Static charge leaves a storage cabinet through this terminal, into which the user pushes a 4 mm banana plug from outside. It passes through two steel sheets, each 1.2 thick, with holes of 13 in the outer and 14 in the inner one. A thin M12 x 1.5 nut, 6 high, clamps it from behind against bare metal. Whoever tightens the nut must be able to hold the terminal from outside, and it should not stand out far enough to catch passers-by. It is used indoors at up to 60% RH, and the contact must stay good for years. One goes on each cabinet, 400 a year.

Good contact and easy turning point to brass: C360 bar, turned in two set-ups, with nickel plating against tarnish.

The rim is 26 across, so it covers the 13 mm hole with 6.5 to spare all round and presses on bare sheet. Outside the rim a 14 mm boss has two milled flats, 12 apart, for a spanner. The whole head stands only 5 mm out.

The shank is M12 x 1.5 and 20 long. Behind the rim a neck of 9.8 runs for 2 mm, where the thread ends. The two sheets together are 2.4, so the nut reaches them before it runs out of thread.

The socket is 4 mm in diameter and 20 deep, and 5 mm of solid metal closes its end. At the neck, the weakest section, the wall round the socket is (9.8 - 4) / 2 = 2.9 mm.

CAD program (OpenSCAD, mm):

```openscad
// Earth terminal.

$fn = 96;

EARTH_D = 26;
EARTH_RIM = 2.5;
EARTH_BOSS = 14;
EARTH_FLATS = 12;
EARTH_H = 5;
EARTH_THREAD = 12;
EARTH_L = 20;
EARTH_NECK = [9.8, 2];
SOCKET = [4, 20];

rim = EARTH_D / 2;
boss = EARTH_BOSS / 2;
shank = EARTH_THREAD / 2;
neck = EARTH_NECK[0] / 2;
eps = 0.01;

module body() {
    difference() {
        rotate_extrude()
            polygon([
                [0, -EARTH_L], [shank - 1, -EARTH_L], [shank, 1 - EARTH_L],
                [shank, -EARTH_NECK[1]], [neck, -EARTH_NECK[1]], [neck, 0],
                [rim, 0], [rim, EARTH_RIM - 1], [rim - 1, EARTH_RIM],
                [boss, EARTH_RIM], [boss, EARTH_H - 1], [boss - 1, EARTH_H], [0, EARTH_H],
            ]);
        translate([0, 0, EARTH_H - SOCKET[1]])
            cylinder(d = SOCKET[0], h = SOCKET[1] + eps);
    }
}

// spanner flats
module flats() {
    for (side = [-1, 1])
        translate([0, side * (EARTH_FLATS + 4) / 2, EARTH_RIM])
            translate([-EARTH_BOSS / 2, -2, 0])
                cube([EARTH_BOSS, 4, EARTH_H]);
}

difference() {
    body();
    flats();
}
```
